Each pump has two regulators, set by an M8 screw that compresses a coil spring. Between screw and spring goes this seat, the same in both.

It slides in a smooth 16 mm bore, by up to 10.5 mm over the setting range. The screw presses on the middle of one side and turns against it. On the other side stands the spring, 15 mm outside and 9.4 mm inside, made of 2.8 mm wire; it has to stay central.

The spring's space is full of mineral oil at case pressure, 4 bar at most. None of it may get out along the screw's thread, also while somebody is adjusting.

The stiffer spring gives 43 N/mm x 11.6 mm = 500 N at most. The oil adds 0.4 N/mm² x 201 mm² = 80 N.

At two per pump we need 2,400 a year.

A sealed disc with a pilot does both jobs: it passes on the spring's force and closes the bore in front of the thread.

It is turned from 11SMnPb30 bar, which cuts fast. The spring presses with 500 N on a ring of 107 mm², about 5 MPa, so the steel stays soft.

- **Disc 15.88 mm across.** It slides with 0.12 mm of play and supports the whole width of the 15 mm spring.
- **O-ring groove, 2 mm wide, 13.6 mm at its root.** It leaves 1.2 mm for a 1.5 mm cord, a squeeze of 20%. The ring seals on the smooth bore and travels with the seat, so the setting can be changed under case pressure.
- **Disc 4 mm thick.** That leaves a 1 mm rim on each side of the groove.
- **Pilot 8.5 mm across, 4 mm high.** It reaches past the first 2.8 mm coil and holds the spring central within 0.45 mm.

The part in OpenSCAD (millimetres):

```openscad
// Spring seat.

$fn = 96;

EDGE = 0.5;
BONNET_BORE = 16;
SEAT_T = 4;
SPRING_PILOT_D = 8.5;

// Half section of a ring or a groove.
module band(bore, d, start, end) {
    translate([bore / 2, start])
        square([(d - bore) / 2, end - start]);
}

// O-ring 13.5 x 1.5 keeps the oil from the adjuster's thread
module seat_groove() {
    band(BONNET_BORE - 2.4, BONNET_BORE + 1, -SEAT_T / 2 - 1, 1 - SEAT_T / 2);
}

module spring_seat() {
    polygon([
        [0, -SEAT_T],
        [BONNET_BORE / 2 - 0.06, -SEAT_T],
        [BONNET_BORE / 2 - 0.06, 0],
        [SPRING_PILOT_D / 2, 0],
        [SPRING_PILOT_D / 2, SEAT_T - EDGE],
        [SPRING_PILOT_D / 2 - EDGE, SEAT_T],
        [0, SEAT_T]
    ]);
}

rotate_extrude()
    difference() {
        spring_seat();
        seat_groove();
    }
```
